Background: a lead screw drives a sampler's needle through vial caps. The part wanted ties the two guide rods together above the needle's arm and takes the screw's thrust.

From the pivot rod's axis, x toward the needle:
- Guide rods of 8 mm at x 0 and x −30. The first runs on upward to a bearing and has a flat facing the near side; the second ends in this part. Both are to be gripped.
- Lead screw at x 24, its end turned to 5 mm for a 625 ball bearing (16 mm outside, 5 mm wide). A nut above the bearing clamps the inner ring.
- Thrust: 50 N upward while piercing, with motor peaks of 90 N. It reverses as the needle is withdrawn.
- A slotted switch hangs below at x −15, with its two M3 screws 9.5 mm to each side.
- Height available, screw end and nut included: 20 mm.
- Screw and rods must be parallel.

Build rate: 400 a year.

Thrust comes from both directions, and the larger one is upward. The bearing therefore sits in a 16 mm seat cut 5 mm deep from below, under a solid shoulder with a 13 mm hole. Piercing presses the outer ring against that shoulder. For the smaller pull of withdrawal, two M3 threads 11 mm from the screw's axis take washers that overlap the ring's edge.

The plate is aluminium 6061-T6, 73 × 26 × 8 mm, milled and anodised. Rod seats and bearing seat are cut from below in one set-up, so their axes stay parallel. M4 set screws from the near side grip the rods.

The 90 N peak acts 24 mm from the pivot rod, giving 2160 N mm. Across that rod's hole the section is 18 × 8 mm, less the set screw's 4 mm hole on one side. Its modulus is about 180 mm³, so the stress is about 12 MPa.

Two more M3 threads, at x −15, hold the switch.

The part in FreeCAD (millimetres):

```python
"""Swing head."""

import math
import FreeCAD as App
import Part
from FreeCAD import Vector

SENSOR_HOLES = 9.5
SCREW_OFFSET, ROD_OFFSET, SENSOR_OFFSET = 24, -30, -15
BLOCK = 8
RETAINER_R = 11
LEAD_IN = 0.4
BEARING_FIT = 0.01
DOWN = Vector(0, 0, -1)
NEAR = Vector(0, -1, 0)


def polar(r, angle):
    return Vector(r * math.cos(math.radians(angle)), r * math.sin(math.radians(angle)), 0)


RETAINERS = [polar(RETAINER_R, a) for a in (135, 315)]


def drill(way, points, d, depth):
    """Cutters that enter the face which looks that way."""
    return [Part.makeCylinder(d / 2, depth, p, -way) for p in points]


def countersink(way, points, d, hole):
    return [Part.makeCone(d / 2, hole / 2, (d - hole) / 2, p, -way) for p in points]


def seat(way, points, d, depth):
    """A reamed or bored hole with its lead-in."""
    return drill(way, points, d, depth) + countersink(way, points, d + 2 * LEAD_IN, d)


RODS = [Vector(0, 0, 0), Vector(ROD_OFFSET, 0, 0)]
TAIL = ROD_OFFSET - 8


def thrust_seat(about):
    """Seat of a 625 bearing: a shoulder above it, and two washers screwed on below."""
    return (
        seat(DOWN, [about], 16 - BEARING_FIT, 5)
        + drill(DOWN, [about], 13, BLOCK)
        + drill(DOWN, [about + r for r in RETAINERS], 3, BLOCK)
    )


body = Part.makeBox(SCREW_OFFSET + 11 - TAIL, 26, BLOCK, Vector(TAIL, -13, 0))
body = body.makeFillet(6, [e for e in body.Edges if e.BoundBox.ZLength > BLOCK / 2])

cutters = seat(DOWN, RODS, 8, BLOCK)
cutters += thrust_seat(Vector(SCREW_OFFSET, 0, 0))
cutters += drill(DOWN, [Vector(SENSOR_OFFSET, s * SENSOR_HOLES, 0) for s in (-1, 1)], 3, BLOCK)
cutters += drill(NEAR, [Vector(rod.x, -13, BLOCK / 2) for rod in RODS], 4, 13)

for cutter in cutters:
    body = body.cut(cutter)

result = body.removeSplitter()
Part.show(result)
```
